Design the front end shield of a 9 kg servo motor, which carries the whole motor on the machine and holds its fixed bearing. Stations count rearward from the mounting face. The machine offers a 110 H7 recess for a pilot 3 mm high and four M8 screws on a 145 mm circle at 45°, within a 130 mm square. A 45 × 7 mm shaft seal lies flush with the pilot's face. A 62 × 16 mm ball bearing starts at 7 mm and is clamped from behind by a plate with three M5 threads on a 70.5 mm circle. Just ahead of it, from 5.5 to 7 mm, a circlip turns with the 30 mm shaft and sweeps 38.6 mm. The housing, 129 mm square with a 118 H7 bore, starts at 14 mm, and four M5 tie bolts on a 135 mm circle, at 30°, 120°, 210° and 300° counterclockwise from the right as seen from behind, end in this part. The bearing brings 1,630 N radially and 490 N axially; coolant sprays the outside, and 20,000 are needed a year.

At 20,000 a year a die pays, and one casting can hold pilot, bearing hub and spigot together, so this is die-cast A380. The fits are turned afterwards.

- The pilot is turned to 109.97 to 110.00 mm. The spigot, 5.5 mm long, is 117.99 to 118.015 mm, because slack there would let the shaft lean. An O-ring groove beside its land keeps coolant out.
- The bearing stands 0.3 mm proud of its hub, so the plate clamps the ring and not the casting.
- The clamp screws enter from the front through three counterbores, 15 mm wide and 7 mm deep, which leave room for sealing washers and keep the heads below the pilot's face.
- A solid block would cast badly. A pocket leaves 4.5 mm behind the pilot's face, and six ribs tie the hub to the spigot. The corners are cored to 6 mm, except round the screws.
- The tie bolts get about 11 mm of thread, over twice their diameter.

The model, in FreeCAD:

```python
"""Front flange."""

import math

import FreeCAD as App
import Part
from FreeCAD import Vector

STOCK = 0.5  # left on the castings where they are machined
DRAFT, CORE_DRAFT = 1, 2.5  # outside and inside
ROOT_R = 1  # at the roots of hubs, bosses and ribs
PLAY = 0.03
SPIGOT_PLAY = 0.01
LEAD = 0.5  # lead-in chamfer
CLEAR = {2.5: 2.7, 3: 3.4, 4: 4.5, 5: 5.5}  # clearance holes, by thread
GROOVE_W = 2.1
GROOVE_DEEP = 1.15
FLANGE, FLANGE_T, FLANGE_CLIP = 130, 12, 165
FLANGE_CORNER_R, FLANGE_EDGE_R, SEAT_BACK = 2, 0.5, 0.3  # the rim's corners and rear edge; the housing's seat stands back from the housing
MOUNT_PCD, MOUNT_HOLE = 145, 9
EAR_POCKET_W, EAR_POCKET_L = 7.5, 13  # cored behind the ears
PILOT_D, PILOT_H = 110, 3
RING_D, RING_DEEP = 89.5, 0.5  # the fine ring groove in the pilot's face
RETAINER_PCD, RETAINER_ANGLE = 70.5, 90
COUNTERBORE_D, COUNTERBORE_DEEP = 15, 7
SEAL_OD = 45
SEAL_SEAT = 7.3
FLANGE_FLOOR, FLANGE_RIB_Z, RIB_T = 1.5, 15, 2.5  # pocket and ribs behind the pilot
FLANGE_POCKET_R, FLANGE_HUB_R, FLANGE_BOSS_R = 56.2, 34.5, 5.2
FLANGE_LIP_D, FLANGE_RELIEF_D, RELIEF_H = 40, 56, 1.5  # between seal and bearing
POCKET_FROM, CORNER_CHANNEL, CORNER_FLOOR, BOLT_BOSS_R = 1.5, 3.4, 6, 4.5  # cored under the housing's lands
HUB_SLOT_R, HUB_SLOT_W, HUB_SLOT_ARC = 25.9, 2.6, 76  # cored round the seal's seat
SPIGOT_H, SPIGOT_LAND = 5.5, 1.4  # the land lies before the O-ring groove
BOLT_PCD = 135
BOLT_ANGLE = 30
BODY, BODY_LAND, HOLLOW_R, EDGE_R = 129, 41.5, 14, 1.5
HOUSING_Z = 14
SIDE_FLUTE_DEEP = 2
FRONT_BORE = 118
FRONT_BEARING = (30, 62, 16)
FRONT_BEARING_Z = 7
NIP = 0.3
RETAINER_Z = FRONT_BEARING_Z + FRONT_BEARING[2]
FLANGE_HUB_Z = RETAINER_Z - NIP
AXIS = Vector(0, 0, 1)


def lean(height, angle):
    return height * math.tan(math.radians(angle))


def polar(radius, angle):
    return radius * math.cos(math.radians(angle)), radius * math.sin(math.radians(angle))


def circle_of(diameter, count, start):
    return [polar(diameter / 2, start + 360 * k / count) for k in range(count)]


MOUNT_HOLES = circle_of(MOUNT_PCD, 4, 45)
BOLTS = circle_of(BOLT_PCD, 4, BOLT_ANGLE)
RETAINER_SCREWS = circle_of(RETAINER_PCD, 3, RETAINER_ANGLE)


def revolved(corners):
    """A half section through (radius, z), revolved."""
    points = [Vector(u, 0, v) for u, v in corners]
    return Part.Face(Part.makePolygon(points + points[:1])).revolve(Vector(0, 0, 0), AXIS, 360)


def across(radius, y):
    return math.sqrt(radius ** 2 - y ** 2)


def four_times(quarter):
    """Repeats (x, y, radius) in all four quadrants."""
    return [(x * c - y * s, x * s + y * c, r) for c, s in ((1, 0), (0, 1), (-1, 0), (0, -1)) for x, y, r in quarter]


def rounds(corners):
    """The arcs (x, y, radius) that round a polygon's corners (x, y, corner radius)."""
    arcs = []
    for before, corner, after in zip(corners[-1:] + corners[:-1], corners, corners[1:] + corners[:1]):
        point, radius = Vector(corner[0], corner[1], 0), corner[2]
        into = (point - Vector(before[0], before[1], 0)).normalize()
        out = (Vector(after[0], after[1], 0) - point).normalize()
        turn = into.cross(out).z
        centre = point + (out - into) * (radius / abs(turn))
        arcs.append((centre.x, centre.y, math.copysign(radius, turn)))
    return arcs


def contour(arcs, z, grown=0):
    """A wire that runs anticlockwise along arcs (x, y, radius) and their tangents; hollow arcs have a negative radius."""
    normals = []
    for (x1, y1, r1), (x2, y2, r2) in zip(arcs, arcs[1:] + arcs[:1]):
        ratio = round((r1 - r2) / math.hypot(x2 - x1, y2 - y1), 9)
        normals.append(math.atan2(y2 - y1, x2 - x1) - math.acos(ratio))

    def point(arc, angle):
        x, y, r = arc
        return Vector(x + (r + grown) * math.cos(angle), y + (r + grown) * math.sin(angle), z)

    edges = []
    for k, arc in enumerate(arcs):
        start, end = normals[k - 1], normals[k]
        sweep = (end - start) % (2 * math.pi) - (2 * math.pi if arc[2] < 0 else 0)
        leave, arrive = point(arc, end), point(arcs[(k + 1) % len(arcs)], end)
        edges.append(Part.Arc(point(arc, start), point(arc, start + sweep / 2), leave).toShape())
        if leave.distanceToPoint(arrive) > 1e-5:
            edges.append(Part.LineSegment(leave, arrive).toShape())
    return Part.Wire(edges)


def drafted(arcs, z, amount, taper):
    """A contour extruded from the level z, up or down, and narrowing."""
    return Part.makeLoft([contour(arcs, z), contour(arcs, z + amount, -lean(abs(amount), taper))], True, True)


def drafted_round(radius, z, amount, x=0, y=0):
    """A round boss from the level z, up or down, with its seam towards the flange's axis."""
    base = Vector(x, y, z)
    cone = Part.makeCone(radius, radius - lean(abs(amount), CORE_DRAFT), abs(amount), base, Vector(0, 0, math.copysign(1, amount)))
    return cone.rotated(base, AXIS, math.degrees(math.atan2(-y, -x))) if x or y else cone


def roots(casting, z, outer):
    """The edges at the level z that lie within a radius."""
    edges = []
    for e in casting.Edges:
        middle = e.valueAt((e.FirstParameter + e.LastParameter) / 2)
        if abs(middle.z - z) < 0.001 and e.BoundBox.ZLength < 0.01 and math.hypot(middle.x, middle.y) < outer:
            edges.append(e)
    return edges


def body_outline(grown=0):
    """The square that housing and end shields share, hollowed at the corners for the mounting bolts' key."""
    corners = four_times([(BODY / 2, BODY_LAND, EDGE_R), (BODY_LAND, BODY_LAND, HOLLOW_R), (BODY_LAND, BODY / 2, EDGE_R)])
    return [(x, y, r + grown) for x, y, r in rounds(corners)]


FLANGE_PILOT = [((PILOT_D - PLAY) / 2 - LEAD, -PILOT_H), ((PILOT_D - PLAY) / 2, LEAD - PILOT_H), ((PILOT_D - PLAY) / 2, 0)]
FLANGE_SEAL_BORE = [(SEAL_OD / 2 + 0.3, -PILOT_H), (SEAL_OD / 2, 0.8 - PILOT_H), (SEAL_OD / 2, SEAL_SEAT - PILOT_H), (FLANGE_LIP_D / 2, SEAL_SEAT - PILOT_H)]
FRONT_SPIGOT_R = (FRONT_BORE - SPIGOT_PLAY) / 2
FLANGE_SPIGOT = [(FRONT_SPIGOT_R - LEAD, HOUSING_Z + SPIGOT_H), (FRONT_SPIGOT_R, HOUSING_Z + SPIGOT_H - LEAD), (FRONT_SPIGOT_R, HOUSING_Z)]
FLANGE_BEARING_BORE = [
    (FRONT_BEARING[1] / 2 + LEAD, FLANGE_HUB_Z), (FRONT_BEARING[1] / 2, FLANGE_HUB_Z - LEAD), (FRONT_BEARING[1] / 2, FRONT_BEARING_Z),
    (FLANGE_RELIEF_D / 2, FRONT_BEARING_Z), (FLANGE_RELIEF_D / 2, FRONT_BEARING_Z - RELIEF_H), (FLANGE_LIP_D / 2, FRONT_BEARING_Z - RELIEF_H)]


def corner_pocket():
    """Outside the spigot, under a quarter of the housing; it runs round the through bolt's boss."""
    inner, end, far, (x, y) = FRONT_BORE / 2 + STOCK + 0.2, BODY_LAND - RIB_T + STOCK, BODY / 2 - SIDE_FLUTE_DEEP - 0.1, BOLTS[0]
    outer, r = inner + CORNER_CHANNEL, 1.2
    near = POCKET_FROM + r
    side, notch = across(inner + r, near), across(outer + r, end + r)
    return [
        (side, near, r), (far - r, near, r), (far - r, y - BOLT_BOSS_R - r, r),
        (x, y, -BOLT_BOSS_R),
        (x - BOLT_BOSS_R - r, end - r, r), (notch, end + r, -r),
        (0, 0, outer),
        (end + r, notch, -r), (end - r, far - r, r), (near, far - r, r), (near, side, r),
        (0, 0, -inner)]


def ear_pockets():
    """Behind an ear, on both sides of the mounting bolt's seat."""
    near, far = BODY_LAND + 1.5, FLANGE / 2 - RIB_T
    corners = [(far - EAR_POCKET_W, near, 1.2), (far, near, 1.5), (far, near + EAR_POCKET_L, 1.2)]
    return [rounds(corners), rounds([(y, x, r) for x, y, r in reversed(corners)])]


def hub_slot():
    """Between two of the counterbores."""
    start, r = RETAINER_ANGLE + 60 - HUB_SLOT_ARC / 2, HUB_SLOT_W / 2
    return [(*polar(HUB_SLOT_R, start), r), (0, 0, HUB_SLOT_R + r), (*polar(HUB_SLOT_R, start + HUB_SLOT_ARC), r), (0, 0, r - HUB_SLOT_R)]


def rib():
    """A rib from the hub to the pocket's wall, along x."""
    draft = lean(FLANGE_RIB_Z - FLANGE_FLOOR, CORE_DRAFT)
    sections = []
    for z, back in ((FLANGE_FLOOR, 0), (FLANGE_RIB_Z, draft)):
        inner, outer, half = FLANGE_HUB_R - 1.5 + back, FLANGE_POCKET_R + 1.5 - back, RIB_T / 2 + draft - back
        points = [Vector(inner, -half, z), Vector(outer, -half, z), Vector(outer, half, z), Vector(inner, half, z)]
        sections.append(Part.makePolygon(points + points[:1]))
    return Part.makeLoft(sections, True, True)


def flange_casting():
    hub, rim = FLANGE_HUB_Z + STOCK, HOUSING_Z + SPIGOT_H + STOCK
    seat = FRONT_BEARING_Z + STOCK
    x = FLANGE / 2 - FLANGE_CORNER_R
    y = across(FLANGE_CLIP / 2 - FLANGE_CORNER_R, x)
    plate = four_times([(x, y, FLANGE_CORNER_R), (0, 0, FLANGE_CLIP / 2), (y, x, FLANGE_CORNER_R)])
    casting = drafted(plate, -STOCK, FLANGE_T + STOCK, DRAFT)
    casting = casting.makeFillet(FLANGE_EDGE_R, [e for e in casting.Edges if e.BoundBox.ZMin > FLANGE_T - 0.01])
    casting = casting.multiFuse([
        drafted(body_outline(-SEAT_BACK), FLANGE_T, HOUSING_Z - FLANGE_T + STOCK, DRAFT),
        drafted_round(PILOT_D / 2 + STOCK + 0.1, -STOCK, -PILOT_H),
        drafted_round(FRONT_BORE / 2 + STOCK + 0.1, HOUSING_Z + STOCK, SPIGOT_H)]).removeSplitter()

    # pocket, hub, bosses and ribs
    pocket = Part.makeCone(FLANGE_POCKET_R - lean(rim - FLANGE_FLOOR, CORE_DRAFT), FLANGE_POCKET_R, rim - FLANGE_FLOOR, Vector(0, 0, FLANGE_FLOOR))
    pocket = pocket.makeFillet(2, [e for e in pocket.Edges if e.BoundBox.ZMax < FLANGE_FLOOR + 0.01])
    casting = casting.cut(pocket)
    height = hub - FLANGE_FLOOR
    bosses = [drafted_round(FLANGE_HUB_R + lean(height, CORE_DRAFT), FLANGE_FLOOR, height)]
    for x, y in RETAINER_SCREWS:
        bosses.append(drafted_round(FLANGE_BOSS_R + lean(height, CORE_DRAFT), FLANGE_FLOOR, height, x, y))
        bosses.append(drafted_round(COUNTERBORE_D / 2 + RIB_T, FLANGE_FLOOR, COUNTERBORE_DEEP - PILOT_H + 3 - FLANGE_FLOOR, x, y))
    casting = casting.multiFuse(bosses).removeSplitter()
    casting = casting.makeFillet(ROOT_R, roots(casting, FLANGE_FLOOR, FLANGE_POCKET_R - 5))
    ribs = [rib().rotated(Vector(0, 0, 0), AXIS, RETAINER_ANGLE + 60 * k) for k in range(6)]
    casting = casting.multiFuse(ribs).removeSplitter()

    for pockets, count, top, floor in (([corner_pocket()], 4, HOUSING_Z + STOCK, CORNER_FLOOR), (ear_pockets(), 4, FLANGE_T, CORNER_FLOOR), ([hub_slot()], 3, seat - RELIEF_H, FLANGE_FLOOR)):
        cores = [drafted(arcs, top, floor - top, 3) for arcs in pockets]
        casting = casting.cut([core.rotated(Vector(0, 0, 0), AXIS, 360 * k / count) for k in range(count) for core in cores])
    return casting


def countersunk(radius, sink_radius):
    """A through hole from the flange's face, countersunk at 90 degrees."""
    return revolved([(0, 0), (sink_radius, 0), (radius, sink_radius - radius), (radius, RETAINER_Z + 2), (0, RETAINER_Z + 2)])


spigot, groove = FRONT_BORE / 2, HOUSING_Z + SPIGOT_LAND
flange = flange_casting()
flange = flange.cut(revolved([(0, -PILOT_H), *FLANGE_PILOT, (FLANGE, 0), (FLANGE, -2 * PILOT_H), (0, -2 * PILOT_H)]))
flange = flange.cut(revolved([(FLANGE_POCKET_R - 2, HOUSING_Z + SPIGOT_H), *FLANGE_SPIGOT, (FLANGE, HOUSING_Z), (FLANGE, RETAINER_Z + 2), (0, RETAINER_Z + 2),
                              (0, FLANGE_HUB_Z), (FLANGE_POCKET_R - 2, FLANGE_HUB_Z)]))
flange = flange.cut(revolved([(0, -PILOT_H), *FLANGE_SEAL_BORE, *FLANGE_BEARING_BORE[::-1], (0, FLANGE_HUB_Z)]))
flange = flange.cut(revolved([(spigot - GROOVE_DEEP, groove), (spigot + 1, groove), (spigot + 1, groove + GROOVE_W), (spigot - GROOVE_DEEP, groove + GROOVE_W)]))
flange = flange.cut(revolved([(RING_D / 2 - RING_DEEP, -PILOT_H), (RING_D / 2, RING_DEEP - PILOT_H), (RING_D / 2 + RING_DEEP, -PILOT_H)]))

mount_hole = countersunk(MOUNT_HOLE / 2, MOUNT_HOLE / 2 + 0.25)
bolt_hole = countersunk(2.5, 2.75)  # M5
screw_hole = revolved([
    (0, -PILOT_H), (COUNTERBORE_D / 2, -PILOT_H), (COUNTERBORE_D / 2, COUNTERBORE_DEEP - PILOT_H),
    (CLEAR[5] / 2, COUNTERBORE_DEEP - PILOT_H), (CLEAR[5] / 2, RETAINER_Z + 2), (0, RETAINER_Z + 2)])
for hole, places in ((mount_hole, MOUNT_HOLES), (bolt_hole, BOLTS), (screw_hole, RETAINER_SCREWS)):
    flange = flange.cut([hole.translated(Vector(x, y, 0)) for x, y in places])

result = flange
Part.show(result)
```
